We need the long members of a small equipment frame that carries a robot arm: two at the foot, two at the top, 40 a year. Measure from the left end. Posts, 20 × 20 mm, stand at 10 and 330 mm, and their outer faces, at 0 and 340, are the frame's ends. Cross members, also 20 × 20, butt against the inner side at 10, 116, 308 and 330 mm; the foot uses only the outer two. Each comes with an M5 button-head screw in its end (head 9.5 mm wide, 2.75 high, 3 mm key), which must be tightened from the outer side once the frame stands together. Trays, panels and brackets get M4 fixings at places that will still move. At 116 and 308 the arm presses or pulls with up to 50 N. The air is damp.

M4 fixings at places that still move call for a slot along every side, so this is 20 × 20 T-slot profile in 6063, sawn to 340 mm and anodised against the damp.

The slot also makes the joints. Its mouth is 6.2 mm wide and passes an M5 shank; behind the lip it is 11 mm wide and takes the 9.5 mm head. The cross member slides in from the end and needs no bracket. Four 4.2 mm holes go right through at 10, 116, 308 and 330 mm, so that the 3 mm key reaches each screw from outside. All four rails get all four holes, and any rail fits any place.

With 50 N at 116 mm, on posts 320 mm apart, the bending moment is 50 × 106 × 214 / 320 = 3.5 N m. The section modulus is about 725 mm³, so the stress is about 5 MPa.

CAD program (build123d, mm):

```python
"""Long rail, drawn on end: z = 0 is its left end, and the key holes run along x.
The frame's own x values (FRAME_X0, POST_XS, ARM_RAIL_X, CROSS_XS) count from the arm's axis, 212 mm from that end."""

from build123d import *

X = Vector(1, 0, 0)
Z = Vector(0, 0, 1)
SIDES = (-1, 1)
STANDING = (Align.CENTER, Align.CENTER, Align.MIN)
MODULE = 20
PROFILE_R = 1.5
CORE_D = 4.2
SLOT_MOUTH = 6.2
SLOT_LIP = 1.8
SLOT_WIDE = 11
SLOT_KNEE = 3.4
SLOT_DEPTH = 6.3
SLOT_FLOOR = 5.2
VOID = [(2.6, 6.3), (6.2, 2.7), (8.2, 2.7)]  # a quarter of the hollow in a two-cell profile, 20 x 40; not cut in this rail
END_THREAD = 5
END_TAP = 16
KEY_HOLE = 4.2
FRAME_X0 = -212
FRAME_LENGTH = 340
POST_XS = (FRAME_X0 + MODULE / 2, FRAME_X0 + FRAME_LENGTH - MODULE / 2)
ARM_RAIL_X = 96
CROSS_XS = (POST_XS[0], -ARM_RAIL_X, ARM_RAIL_X, POST_XS[1])


def holes(spots, along, d, depth):
    """Round holes from these points into the piece that is being built."""
    with Locations(*[Location(Plane(spot, z_dir=along)) for spot in spots]):
        Cylinder(d / 2, depth, align=STANDING, mode=Mode.SUBTRACT)


def profile_section(cells):
    """T-slot profile, 20 along x and 20 a cell along y."""
    half = [(SLOT_MOUTH / 2, 0), (SLOT_MOUTH / 2, SLOT_LIP), (SLOT_WIDE / 2, SLOT_LIP), (SLOT_WIDE / 2, SLOT_KNEE), (SLOT_FLOOR / 2, SLOT_DEPTH)]
    slot = half + [(-u, v) for u, v in reversed(half)]
    cores = [(k - (cells - 1) / 2) * MODULE for k in range(cells)]
    mouths = [Location((side * MODULE / 2, y), side * 90) for side in SIDES for y in cores] + [Location((0, side * cells * MODULE / 2), 90 + side * 90) for side in SIDES]
    with BuildSketch() as section:
        RectangleRounded(MODULE, cells * MODULE, PROFILE_R)
        with Locations(*mouths):
            Polygon(*slot, align=None, mode=Mode.SUBTRACT)
        with Locations(*[(0, y) for y in cores]):
            Circle(CORE_D / 2, mode=Mode.SUBTRACT)
        if cells == 2:
            right = [(u, -v) for u, v in VOID] + VOID[::-1]
            Polygon(*right, *[(-u, -v) for u, v in right], align=None, mode=Mode.SUBTRACT)
    return section.sketch


def end_taps(cells, length, ends):
    """Where the cores of a profile are tapped: (point, direction)."""
    return [((0, (k - (cells - 1) / 2) * MODULE, end * length), Z * (1 - 2 * end)) for end in ends for k in range(cells)]


LONG_RAIL_KEYS = [x - FRAME_X0 for x in CROSS_XS]
cells = 1
length = FRAME_LENGTH
ends = ()
keys = LONG_RAIL_KEYS
key_depth = MODULE

with BuildPart() as part:
    extrude(profile_section(cells), length)
    for spot, along in end_taps(cells, length, ends):
        holes([spot], along, END_THREAD, END_TAP)
    if keys:
        holes([(-MODULE / 2, 0, z) for z in keys], X, KEY_HOLE, key_depth)

result = part.part
```
